All cables and optical fibres of a temperature-controlled instrument cabin leave by one wall, a sandwich with a 10 mm core. Its two faces are alike, and this is one of them, so two a year. The wall is 400 mm (x) by 378 mm (y). From its centre, M4 screws pass at x ±194.5, y ±110. On the line x = −80, M16 sockets sit at y 50, −30 and −90, and M8 fibre adapters at y 90 and 130. All of them screw from outside into a tapped aluminium bar in the core, without nuts. Heating wires run along x on the inner face at every 20 mm of y, from −160 to 160, and mustn't touch the connectors. The wall and what it carries weigh 2 kg and see 10 g at launch.

Heating wires pass 10 mm either side of every connector's centre, so the holes must stay small. I give each thread 1 mm: 17 mm for the sockets and 9 mm for the fibre adapters. A 17 mm hole still leaves more than 1 mm of sheet between its edge and the wire.

The face is 0.5 mm sheet of 5052-H32 aluminium, laser-cut in one setting with its four 4.5 mm screw holes. Aluminium also spreads heat between the wires.

Launch puts 196 N on the wall. Spread over a 400 mm span, that is 9.8 N m, or 930 N in each face with 10.5 mm between them. The row of connectors is the weakest section: 378 − 69 = 309 mm of sheet remains, and it sees 6 MPa even if the full moment acted there.

The sheet is painted black. One pattern serves both faces.

The model, in OpenSCAD:

```openscad
// Cabin port skin.

$fn = 96;

CLEAR_M4 = 4.5;  // ISO 273 medium
SOCKET_THREAD = 16;
SKIN = 0.5;
CABIN = 400;
CABIN_CORE = 10;
CABIN_SCREWS = 110;
CABIN_T = CABIN_CORE + 2 * SKIN;
CABIN_SHORT = CABIN - 2 * CABIN_T;  // each panel laps two of its neighbours and lies between the other two
PORT_ROW = -80;
PORT_SOCKETS = [50, -30, -90];
PORT_FIBRES = [90, 130];
FIBRE_THREAD = 8;

function grid(across, along) =
    [for (i = [-1, 1], j = [-1, 1]) [i * across / 2, j * along / 2]];

CABIN_LAPS = grid(CABIN - CABIN_T, 2 * CABIN_SCREWS);
size = [CABIN, CABIN_SHORT];
thickness = SKIN;

module round_holes(points, d) {
    for (p = points)
        translate(p)
            circle(d = d);
}

linear_extrude(height = thickness)
    difference() {
        square(size, center = true);
        round_holes(CABIN_LAPS, CLEAR_M4);
        round_holes([for (v = PORT_SOCKETS) [PORT_ROW, v]], SOCKET_THREAD + 1);
        round_holes([for (v = PORT_FIBRES) [PORT_ROW, v]], FIBRE_THREAD + 1);
    }
```
